Rental machines get bumped on their left side when they are rolled through doorways. Design a replaceable guard for the painted sheet band there. Four of the M4 screws that hold that band to the frame stand on a rectangle 259 mm long and 100 mm high, and the guard should share them. They are 6 mm long, and pass the band's 2 mm sheet into threads through the frame's 6 mm plate. From the lower rear screw, a corner trim begins 385 mm to the front, a window pane 114 mm up, and the cabinet's skin 16 mm down; the guard may not cover any of them. To the rear there is room for 150 mm. It is wiped with disinfectant. One a machine, 300 a year.

A guard that shares four screws can be a plain flat plate, changed in minutes when it is scarred. I choose 3 mm 5052 aluminium, laser cut and painted to match the band; it does not rust where the paint is knocked off.

It is 399 mm long and 129 mm high. From the lower rear screw it reaches 16 mm back and 383 mm forward, which leaves 2 mm to the trim. Upward it ends 1 mm under the pane, and downward it stops where the cabinet's skin begins.

The four holes are 4.5 mm for M4 button screws, whose low heads stand 2.2 mm proud. Through guard and band the present 6 mm screws would reach only 1 mm into the frame, so 10 mm ones take their place and reach 5 mm. Corners are rounded by 2 mm so that they do not catch sleeves or cloths.

The part in FreeCAD (millimetres):

```python
"""Band plate. The origin is the machine's: x runs to the front, y to the right, z up. The lower rear screw is at x = 381, z = 768."""

import FreeCAD as App
import Part
from FreeCAD import Vector

Y = Vector(0, 1, 0)
CLEAR = {2: 2.4, 2.5: 2.9, 3: 3.4, 4: 4.5, 5: 5.5, 6: 6.6, 8: 9}


def grid(xs, ys, zs):
    xs, ys, zs = (v if isinstance(v, (list, tuple)) else [v] for v in (xs, ys, zs))
    return [Vector(x, y, z) for x in xs for y in ys for z in zs]


HALF = 822
SKIN = 2
CABINET_TOP = 752
BEAM_TOP = 882
BAND_PLATE = (365, 764, 3)  # the extra plate on the left band: from x, to x, thickness
BAND_PLATE_SCREWS = dict(head="Button", m=4, length=10, grip=SKIN + 3, way=Y,
                         points=grid([381, 640], -HALF - SKIN - 3, [768, 868]))


def clearance(screws):
    """Clearance holes"""
    return [Part.makeCylinder(CLEAR[screws["m"]] / 2, screws["grip"], p, screws["way"]) for p in screws["points"]]


x0, x1, thickness = BAND_PLATE
plate = Part.makeBox(x1 - x0, thickness, BEAM_TOP - 1 - CABINET_TOP,
                     Vector(x0, -HALF - SKIN - thickness, CABINET_TOP))
corners = [e for e in plate.Edges if abs(e.Length - thickness) < 1e-6]
plate = plate.makeFillet(2, corners)
plate = plate.cut(clearance(BAND_PLATE_SCREWS))

result = plate
Part.show(result)
```
